Lower half of a slide-in drone battery's case, 100,000 a year. Origin in the middle of the nose end, in the joint plane with the lid; y toward the tail, mm. The lid is 33 x 84 there, and is cemented on.

- Two cells, each 30 x 70 x 8, lie flat and stacked from z −7, y 10.8 to 80.8.
- A 1.0 thick board stands across at y 5.5 to 6.5, 29.8 wide, from z −6.8 up. Through the nose pass its socket (10 x 6, centre x −4, z −3.1) and a Micro-USB B port (x 6.6, z 0).
- Aircraft: rails with tops at z −8.05 and inner faces at x ±10.1, their upper inner edges rounded 0.3; between them the floor rises to z −10.5. Stops at y 0, x ±8.2 to ±10.6, up to z −8.25. Lintel at z 11.9; the lid's top is at 11.6.
- Upside down, the pack must be refused.
- A separate latch, 2.4 thick with two 1.95 holes at (±3, 53), is cemented underneath.
- Fingers pull the pack out by its tail.
- UL 94 V-0; the pack weighs 87 g.

The fire rating and the cement lead to a V-0 grade of PC-ABS, moulded with 1 mm walls.

The floor's underside is at z −8 and rests on the rails. Two runners hang 2.4 mm below it, with 0.2 mm a side to the rails, and bend inward over their first 4 mm to find the way in. They also meet the stops at the end. Turned over, the pack measures 22.0 mm from the lid to the runners, but rails and lintel stand 19.95 mm apart, so it cannot enter.

A rim 0.45 mm thick rises 0.5 mm inside the lid's edge and gives the cement a lap. Two 1.8 mm pegs locate the latch and take its pull. Pairs of ribs hold the board upright in a 1.3 mm slot. The openings in the nose run up to the joint plane, so the mould needs no slide for them. A hook 26 mm wide below the tail gives the fingers a grip.

CAD program (CadQuery, mm):

```python
"""Battery tray. The cells lie flat on its closed floor. Under it run the two runners, with the latch's pegs between them.
Drawn where it sits in the aircraft: the brief's origin is at (0, -29, 30.6) here."""

import math
import cadquery as cq

WALL = 1.0
RIB = 1.0
DRAFT = 1.0
FINE_DRAFT = 0.6
CORNER, ROOT_ROUND = 0.5, 0.3  # radius of the inside corners between walls; at the feet of ribs and bosses
SHUT_DRAFT = 3  # the edges of notches in a wall, where the mould's halves shut on each other
RAIL_X = 10.6
PACK_HALF = 16.5
PACK_Y = (-29, 55)
PACK_BOTTOM = 22.6
PACK_SEAM = 30.6
PACK_CORNER = 1.6
PACK_RIBS = [(13, 0.8, 1.6), (14, 0.4, 5.5)]  # the steps across its tail: half width, how proud, half height
PACK_LIP = (13, 1.2)
LIP_BOTTOM = 18.6
PACK_LAP = (0.45, 0.5)  # the tray's rim enters the lid's: thickness and height
RUNNER_X, RUNNER_BOTTOM, RUNNER_LEAD = RAIL_X - RIB - 0.2, 20.2, (0.5, 4)  # they steer the pack, and meet the lintel if it is upside down
PACK_BOARD = (29.8, 17.2, 1.0)
PACK_BOARD_Y = -22.5
SOCKET_X = -4
SOCKET_Z = 27.5
SOCKET = (10, 5.5, 6)
USB_X, USB_WINDOW = 6.6, (8.3, 3.3)  # hugs the Micro-USB B receptacle, whose mouth stands in the wall
LATCH_Y = (27, 49.3)
LATCH_ROOT = 6
LATCH_PEG = 1.8
LATCH_PEGS = [(x, LATCH_Y[0] - LATCH_ROOT / 2) for x in (3, -3)]


def tan(degrees):
    return math.tan(math.radians(degrees))


def rectangle(x0, x1, y0, y1):
    return [(x0, y0), (x1, y0), (x1, y1), (x0, y1)]


def centred(at, size):
    return rectangle(at[0] - size[0] / 2, at[0] + size[0] / 2, at[1] - size[1] / 2, at[1] + size[1] / 2)


def outline(points, z, inset=0.0):
    """A closed wire through the points at height z, its edges moved in by inset."""
    area = sum(a[0] * b[1] - b[0] * a[1] for a, b in zip(points, [*points[1:], points[0]]))
    corners = [cq.Vector(x, y, z) for x, y in (points if area > 0 else points[::-1])]
    inward = [cq.Vector(0, 0, 1).cross(b - a).normalized() for a, b in zip(corners, [*corners[1:], corners[0]])]
    moved = [p + (inward[k - 1] + inward[k]) * (inset / (1 + inward[k - 1].dot(inward[k]))) for k, p in enumerate(corners)]
    return cq.Wire.makePolygon(moved, close=True)


def drafted(points, z0, z1, draft=DRAFT):
    """A prism that has the outline at z0 and narrows toward z1."""
    return cq.Solid.makeLoft([outline(points, z0), outline(points, z1, abs(z1 - z0) * tan(draft))], True)


def rib(points, tip, root):
    """A rib or pad that has the outline at its tip and widens toward its root."""
    return drafted(points, tip, root, -FINE_DRAFT)


def notch(points, floor, mouth, draft=SHUT_DRAFT):
    """The cut for a notch in a wall, that has the outline at its floor and widens toward its mouth."""
    return drafted(points, floor, mouth, -draft)


def boss(at, diameter, tip, root):
    """A boss that has the diameter at its tip and widens upward to its root."""
    radius, height = diameter / 2, root - tip
    return cq.Solid.makeCone(radius, radius + height * tan(FINE_DRAFT), height, cq.Vector(*at, tip), cq.Vector(0, 0, 1))


def pack_prism(height, wall=0.0):
    """The pack's rounded outline, moved in by wall, drawn out from the seam."""
    profile = (
        cq.Sketch()
        .rect(2 * (PACK_HALF - wall), PACK_Y[1] - PACK_Y[0] - 2 * wall)
        .vertices()
        .fillet(PACK_CORNER + 0.3 - wall)
    )
    return (
        cq.Workplane("XY", origin=(0, sum(PACK_Y) / 2, PACK_SEAM))
        .placeSketch(profile)
        .extrude(height, taper=FINE_DRAFT)
    )


# a shell, the ribbed tail with its finger hook, slots for the board
tray = pack_prism(PACK_BOTTOM - PACK_SEAM).faces("<Z").edges().fillet(0.8)
for wide, proud, high in PACK_RIBS:
    tray = tray.union(drafted(rectangle(-wide, wide, PACK_Y[1] - 0.6, PACK_Y[1] + proud), PACK_SEAM, PACK_SEAM - high))
tray = tray.union(rib(rectangle(-PACK_LIP[0], PACK_LIP[0], PACK_Y[1] - PACK_LIP[1] - 0.25, PACK_Y[1] - 0.25), LIP_BOTTOM, PACK_BOTTOM + 0.9))
tray = tray.cut(pack_prism(PACK_BOTTOM + WALL - PACK_SEAM, WALL).faces("<Z").edges().fillet(CORNER))

floor = PACK_BOTTOM + WALL / 2
for y in (PACK_BOARD_Y - PACK_BOARD[2] - 0.65, PACK_BOARD_Y + 0.65):
    for side in (1, -1):
        tray = tray.union(rib(rectangle(side * 13.4, side * (PACK_HALF - 0.6), y - WALL / 2, y + WALL / 2), PACK_BOTTOM + WALL + 1.3, floor))

# the rim
tray = tray.union(pack_prism(PACK_LAP[1], WALL - PACK_LAP[0]).cut(pack_prism(PACK_LAP[1], WALL)))

# notches in the nose, open to the seam: the socket's, and half of the charging port
for x, width, z in (
    (SOCKET_X, SOCKET[0] + 0.2, SOCKET_Z - SOCKET[2] / 2 - 0.15),
    (USB_X, USB_WINDOW[0], PACK_SEAM - USB_WINDOW[1] / 2),
):
    tray = tray.cut(notch(centred((x, PACK_Y[0]), (width, 3)), z, PACK_SEAM + 2))

# the runners, rounded at their feet and along the finger hook between them
inward, lead = RUNNER_LEAD
line = [(RUNNER_X - inward, PACK_Y[0] + 0.1), (RUNNER_X, PACK_Y[0] + lead), (RUNNER_X, PACK_Y[1] - 1)]
runner = [*[(x + RIB / 2, y) for x, y in line], *[(x - RIB / 2, y) for x, y in line[::-1]]]
for side in (1, -1):
    tray = tray.union(rib([(side * x, y) for x, y in runner], RUNNER_BOTTOM, floor + 0.3))
tray = tray.edges(
    cq.selectors.BoxSelector(
        (-RUNNER_X - RIB, PACK_Y[0] + lead, PACK_BOTTOM - 0.1),
        (RUNNER_X + RIB, PACK_Y[1] - 1, PACK_BOTTOM + 0.1),
    )
).fillet(ROOT_ROUND)

for at in LATCH_PEGS:
    tray = tray.union(boss(at, LATCH_PEG, RUNNER_BOTTOM + 0.3, floor))

result = tray
```
